In a camera gimbal under a drone, a servo-driven shaft rolls a yoke with the camera in it. The yoke hangs below the shaft; your piece joins the two. Datum: the roll axis, x across, y up.

The shaft ends in an 8 mm journal with two flats, 5.96 mm apart, facing up and down. A 10.4 mm collar bears on your piece from behind, and an M3 screw with a 9 mm washer clamps it from the front. The shaft reaches 4 mm past the collar, less 0.6 mm for clamping.

The yoke's back face lies against your front face. Its M3 screws come through from the front at x = ±66, y = −23.

The servo's peak is 3.5 N m, and yoke, cradle and camera weigh 0.85 kg, to be carried at 2 g. The gimbal rolls 45° each way, and the drone's deck is 56 mm above the axis. Any looseness shows in the picture. 100 a year.

Each foot takes 3.5 / 0.132 = 26.5 N from the servo and 8.3 N of weight, 35 N in all. Shaft and feet lie in one plane, so a flat plate can do it: 6061, 4 mm thick, which matches the shaft's end.

On each side I cut a triangle out of the plate. That leaves an upper chord, a slanting brace and a 6.5 mm post down to the foot, light but deep. The weakest place is where the arm leaves the 18 mm boss, 6.6 mm deep: 35 × 57 / 29 mm³ = 69 MPa, a quarter of yield. Rolled by 45°, the rounded top corner rises 50 mm and stays under the deck.

The outline is laser-cut. A laser edge is too coarse for the shaft's flats, so the slot is milled, 6 mm high and 8.05 wide, with its sides held to 0.01 mm. That leaves 0.04 mm over the flats, and friction under the clamping screw keeps it from rattling. The feet are tapped M3, and the plate is anodised with the fits masked.

The model, in CadQuery:

```python
"""Roll truss."""

import cadquery as cq

ROLL_BEARING = (8, 10.6, 11, 16, 5)  # 688: bore, inner ring, outer ring, outside, width
TRUSS_SLOT = 6
TRUSS_T = 4
POST_X, POST_Y, POST_W = 66, -23, 6.5

BRACE_FROM, BRACE_TO = (0, -3.5), (POST_X - 1, POST_Y + 1)  # the lower edge of a brace


def truss_slot():
    return (
        cq.Workplane("XY")
        .rect(ROLL_BEARING[0] + 0.05, TRUSS_SLOT)
        .extrude(TRUSS_T)
        .edges("|Z")
        .fillet(1.1)
    )


post = POST_X + POST_W / 2
posts = [(POST_X, POST_Y), (-POST_X, POST_Y)]

plan = (
    cq.Workplane("XY")
    .polyline([
        (0, 0), (post, 4), (post, POST_Y), BRACE_TO, BRACE_FROM,
        (-BRACE_TO[0], BRACE_TO[1]), (-post, POST_Y), (-post, 4),
    ])
    .close()
    .extrude(TRUSS_T)
    .edges("|Z")
    .edges(">Y")
    .fillet(4)
)
plan = plan.union(cq.Workplane("XY").circle(9).extrude(TRUSS_T))
plan = plan.union(cq.Workplane("XY").pushPoints(posts).circle(4.5).extrude(TRUSS_T))

for s in (1, -1):
    window = (
        cq.Workplane("XY")
        .polyline([(s * 12, -4), (s * (post - POST_W), -1), (s * (post - POST_W), POST_Y + 5.5)])
        .close()
        .extrude(TRUSS_T)
        .edges("|Z")
        .fillet(0.9)
    )
    plan = plan.cut(window)

plan = plan.cut(cq.Workplane("XY").pushPoints(posts).circle(3 / 2).extrude(TRUSS_T))

result = plan.cut(truss_slot())
```
